Dust and oil mist must stay out of a rail guide block, and grease in, where the rail passes through its end cap at up to 3 m/s and 80 °C. Seen from the front, with x from the rail's centre plane and height from the block's underside, the rail has a head 26 mm wide with its top at 21.5, a waist 20 mm wide round height 10.5, ball grooves of 3.12 mm radius above and below it, centred at x ±13.58, heights 5.58 and 15.42, and flanks that run out at 45 degrees below 1.5. The cap offers a recess 36.1 mm wide, 25 mm high and 4.5 mm deep, open below, with 2 mm holes, 2.5 mm deep, at x ±16.6, height 22; beside it, up to height 19.5, a front wall 2.5 mm thick has free space behind, open below. Sealing strips 1 mm thick, with lips that thin to 0.5 mm at x ±14, butt on its back at the bottom. It must come out without opening the cap; 100,000 a year.

Two jobs need two lips: the inner one holds back grease, the outer one wipes the rail. Both follow the rail's whole outline and are pressed 0.3 mm into it, so TPU is chosen for its stretch and wear resistance.

- The plate is 3.6 mm thick. The outer lip stands 1.3 mm in front of it and ends in a flat 0.7 mm wide; a groove behind the inner lip lets it bend.
- Two 1.9 mm pegs set the opening to the rail.
- Barbs 0.55 mm high on the legs catch behind the cap's front wall. Pinching the legs frees them, so no screw is needed.
- Feet at the bottom carry on the strips' lips as far as the outer lip and close the corners.

It is injection moulded, parted at the barbs' catch faces. The core forms both lips, and the inner one strips off it.

CAD program (CadQuery, mm):

```python
"""Wiper. Its back lies on z = 0; y is up. Two pegs set it to the rail, and barbs catch behind the cap's front wall until its legs are pinched."""

from math import cos, pi, radians, sin, tan
import cadquery as cq

FIT, LEAD_IN = 0.1, 0.3
SHUT_OFF = 4
BED_GAP = 7.5
RAIL_TOP = 29 - BED_GAP
RAIL_HEAD = 26
RAIL_EDGE = 0.8
RAIL_WAIST, WAIST_H, WAIST_RUN = 20, 7.5, (0.7, 2)  # the rail is relieved between its grooves
RAIL_FLARE = 1.5  # below this height the flanks run out to the foot at 45 degrees
BALL, CONTACT = 6, 45  # the balls' diameter and contact angle in degrees, which shape and place the rail's grooves
GROOVE_R = 0.52 * BALL
ROW_X = 13.5
ROW_Z = 10.5
ROW_PITCH = 10
SHIFT_X, SHIFT_Z = [(GROOVE_R - BALL / 2) * f(radians(CONTACT)) for f in (cos, sin)]  # a groove's centre from its ball's
DOVETAIL = 30
RECESS_W = 36
RECESS_TOP = 25
RECESS_R = 2.5
WIPER_T, LIP_H, LIP_ROOT, LIP_TIP = 3.6, 1.3, (1, 2.2), 0.4
INNER_LIP_AT, INNER_ROOT, LIP_PRESS = (0.4, 1.9), 1.7, 0.3  # both lips are drawn into the rail
BARB, BARB_L, BARB_LAND, BARB_Z = 0.6, 1.9, 0.5, (2, 12)
PEG, PEG_L, PEG_AT = 2, 2, (16.6, 22)
SEAL_T = 1
SEAL_X = (14, 22.5)
SEAL_LIP = 3
SEAL_TIP = 0.5
SIDES = (1, -1)


def pair(x, *rest):
    return [(side * x, *rest) for side in SIDES]


def both_sides(half):
    """A closed outline from its right half, given from bottom to top."""
    return [*half, *[(-x, y) for x, y in reversed(half)], half[0]]


def rail_section(gap, bottom=0, z=0):
    """The rail down to the height bottom, with a gap all round, drawn at z."""
    x, top, flare = RAIL_HEAD / 2 + gap, RAIL_TOP + gap, RAIL_FLARE + gap * tan(pi / 8)
    deep, high, (run, rise) = ROW_X + SHIFT_X - RAIL_WAIST / 2, (WAIST_H - gap) / 2, WAIST_RUN
    section = (
        cq.Sketch()
        .polygon(both_sides([(x + flare - bottom, bottom), (x, flare), (x, top - RAIL_EDGE), (x - RAIL_EDGE, top)]))
        .push(pair(ROW_X + SHIFT_X + gap, ROW_Z))
        .slot(ROW_PITCH - 2 * SHIFT_Z - gap, 2 * GROOVE_R, angle=90, mode="s")
        .polygon(both_sides([(deep - run, -high - rise), (deep, -high), (deep, high), (deep - run, high + rise)]), mode="s")
        .reset()
    )
    return section.moved(cq.Location((0, 0, z)))


def seal_back(z):
    """The bottom seal's outer edge at this height; it leans like a dovetail's flank."""
    return SEAL_X[1] - (SEAL_T - z) * tan(radians(DOVETAIL))


def seal_outline(bottom=0):
    """The section of the right bottom seal, whose lip lies on the rail's flank."""
    lip, back = SEAL_X
    return [(lip, bottom), (seal_back(bottom), bottom), (back, SEAL_T), (lip + SEAL_LIP, SEAL_T), (lip, SEAL_TIP)]


def wiper_feet():
    """The bottom seals' lips, carried on under the wiper to its outer lip."""
    return (
        cq.Workplane("XY")
        .polyline(seal_outline(-SEAL_T))
        .close()
        .extrude(WIPER_T + LIP_H)
        .mirror("YZ", union=True)
    )


def wiper_opening():
    """Narrow at the inner lip, which holds back the grease, and at the outer one, which wipes the rail."""
    tip = WIPER_T + LIP_H
    steps = ((INNER_LIP_AT[0], -LIP_PRESS), (INNER_LIP_AT[1], LIP_ROOT[0]), (WIPER_T, LIP_ROOT[0]), (tip, -LIP_PRESS))
    sections = [rail_section(gap, (z - tip - 1) * tan(radians(SHUT_OFF)), z) for z, gap in steps]
    return cq.Workplane("XY").placeSketch(*sections).loft(ruled=True).cut(wiper_feet())


inner_lip = (
    cq.Workplane("XY")
    .placeSketch(*[rail_section(gap, z=z) for z, gap in zip(INNER_LIP_AT, (LIP_TIP, INNER_ROOT))])
    .loft()
)
groove = (  # lets the inner lip bend
    cq.Workplane("XY")
    .placeSketch(rail_section(LIP_ROOT[1]))
    .extrude(INNER_LIP_AT[1])
    .cut(inner_lip)
    .cut(wiper_feet())
)
outer_lip = (
    cq.Workplane("XY")
    .placeSketch(rail_section(LIP_ROOT[1], z=WIPER_T), rail_section(LIP_TIP, z=WIPER_T + LIP_H))
    .loft()
)

x = RECESS_W / 2
barbs = (
    cq.Workplane("XZ", origin=(0, BARB_Z[0], 0))
    .polyline([(x, 0), (x + BARB, BARB_L - BARB_LAND), (x + BARB, BARB_L), (x, BARB_L)])
    .close()
    .extrude(BARB_Z[0] - BARB_Z[1])
    .mirror("YZ", union=True)
)
pegs = cq.Workplane("XY").pushPoints(pair(*PEG_AT)).circle((PEG - FIT) / 2).extrude(-PEG_L)

wiper = (
    cq.Workplane("XY")
    .box(RECESS_W + FIT, RECESS_TOP, WIPER_T, centered=(True, False, False))
    .edges("|Z and >Y")
    .fillet(RECESS_R)
    .union(outer_lip)
    .cut(groove)
    .cut(wiper_opening())
    .union(barbs)
    .union(pegs)
    .edges("<Z")
    .chamfer(LEAD_IN)
)

result = wiper
```
